A gearmotor must drive a plastic wheel through this coupling, with up to 0.86 N m at stall, on an indoor sumo robot; we need 1,800 a year. Measured outward from the gearhead's face, the 6 mm shaft is free from 6 to 20 mm and has a flat 0.5 mm deep from 7 mm on, while motor screw heads stand up to 5.4 mm, the nearest centred 10 mm from the axis. The wheel's web seats at 17 mm; it is 2.2 mm thick, with a 9.25 mm centre hole and two 3.2 mm holes 16 mm apart for 4-40 screws 7.9 mm long, inside a pocket 31 mm across, and the wheel has to come off without disturbing the coupling's grip on the shaft.

Round, threaded and loaded in torque, this is a turned part in aluminium 6061-T6, with the bore reamed to 6 mm.

The body is 22 mm across and 9 mm long, with a 9 mm spigot 2 mm long at each end. The outer spigot centres the wheel's web. The inner one stands on the free shaft and keeps the body 2.6 mm clear of the motor screw heads. With both ends alike it cannot go on backwards.

An M3 set screw at mid-length bears on the shaft's flat, so the drive does not rest on friction round the shaft alone. It sits at right angles to the two wheel screws, clear of their threads.

At stall each wheel screw carries 0.86 / 0.016 = 54 N, with 5.7 mm of thread in the body. Undoing those two frees the wheel and leaves the set screw tight.

The model, in FreeCAD:

```python
"""Hub. Alike at both ends. The bore takes a 6 mm motor shaft, and the set screw bears on its flat.
z points outward along the shaft; z = 0 is the hub's inner end, 6 mm out from the gearhead's face."""

import FreeCAD as App
import Part
from FreeCAD import Vector

LEFT, RIGHT = -1, 1
SIDES = (LEFT, RIGHT)
SCREW_D = 2.84
M3_D = 3
HUB_D, HUB_W, HUB_SPIGOT_D, HUB_SPIGOT_L, HUB_PCD, HUB_CHAMFER = 22, 9, 9, 2, 16, 0.4
HUB_L = HUB_W + 2 * HUB_SPIGOT_L
SHAFT_D = 6
HUB_SCREWS = [(side * HUB_PCD / 2, 0) for side in SIDES]

hub = Part.makeCylinder(HUB_SPIGOT_D / 2, HUB_L)
hub = hub.fuse(Part.makeCylinder(HUB_D / 2, HUB_W, Vector(0, 0, HUB_SPIGOT_L))).removeSplitter()
hub = hub.cut(Part.makeCylinder(SHAFT_D / 2, HUB_L))
rims = [e for e in hub.Edges if isinstance(e.Curve, Part.Circle)]
hub = hub.makeChamfer(HUB_CHAMFER, [
    e for e in rims
    if e.CenterOfMass.z < 0.01 or e.CenterOfMass.z > HUB_L - 0.01 or e.Curve.Radius > HUB_D / 2 - 0.01
])
for x, y in HUB_SCREWS:
    hub = hub.cut(Part.makeCylinder(SCREW_D / 2, HUB_L, Vector(x, y, 0)))
hub = hub.cut(Part.makeCylinder(M3_D / 2, HUB_D, Vector(0, 0, HUB_L / 2), Vector(0, 1, 0)))

result = hub
Part.show(result)
```
